A robotic mower's shell hangs on four ball studs, each snapped into a rubber grommet. This part keeps one grommet in its socket when someone pulls the shell off, or lifts the mower by it; then one grommet may see 70 N.

Datum: the faces of two shell bosses, 33 mm apart, with the grommet midway between them. The bosses are 5.8 across and take 2.9 mm screws from below. The socket's rim, 15.2 inside and 20 outside, ends 1.28 mm above the boss faces. The grommet's flange is 22 across and 1.6 thick, and lies against that rim. Through the middle passes a stud up to 9.3 mm across, which tilts 15° every way about a point 7.3 mm above the datum.

Damp and dirty from below. 160,000 a year.

The part is a flat plate with two ears, moulded in PA6-GF30 and parted on its clamping face. At 160,000 a year a moulding with no slides is the simple answer.

Seated on the bosses, it leaves 1.28 mm for the 1.6 mm flange. That squeezes the rubber by 20 %, enough to hold without crushing it.

The hole is 17.4 mm at the clamping face, so a ring of 2.3 mm bears on the flange. It flares by 20° to about 19 mm below, and the tilting stud stays clear.

It is 2.5 mm thick and about 27 mm wide at the hole. With 70 N at mid-span, the bending moment is 70 × 33 / 4 = 580 N mm. The two lands beside the hole then see about 70 MPa, which the glass-filled grade carries. The ears have 3.3 mm clearance holes.

CAD program (CadQuery, mm):

```python
"""Grommet keeper."""

from math import radians, tan
import cadquery as cq

SMALL = (2.9, 2.3, 3.3, 6.2)
GROMMET_EARS = 16.5
KEEPER_T = 2.5


def lean(height, draft):
    return abs(height) * tan(radians(draft))


def make_grommet_keeper():
    """z = 0 on the shell's bosses; it squeezes the grommet's flange."""
    ear = GROMMET_EARS + 4.5
    profile = (
        cq.Sketch()
        .polygon([(4, -ear), (15, 0), (4, ear), (-4, ear), (-15, 0), (-4, -ear), (4, -ear)])
        .vertices("<X or >X")
        .fillet(13)
        .reset()
        .vertices("<Y or >Y")
        .fillet(4)
        .reset()
    )
    opening = cq.Solid.makeCone(
        17.4 / 2, 17.4 / 2 + lean(KEEPER_T, 20), KEEPER_T, cq.Vector(0, 0, 0), cq.Vector(0, 0, -1)
    )
    return (
        cq.Workplane("XY")
        .placeSketch(profile)
        .extrude(-KEEPER_T, taper=2)
        .cut(cq.Workplane(obj=opening))
        .pushPoints([(0, GROMMET_EARS), (0, -GROMMET_EARS)])
        .hole(SMALL[2])
    )


result = make_grommet_keeper()
```
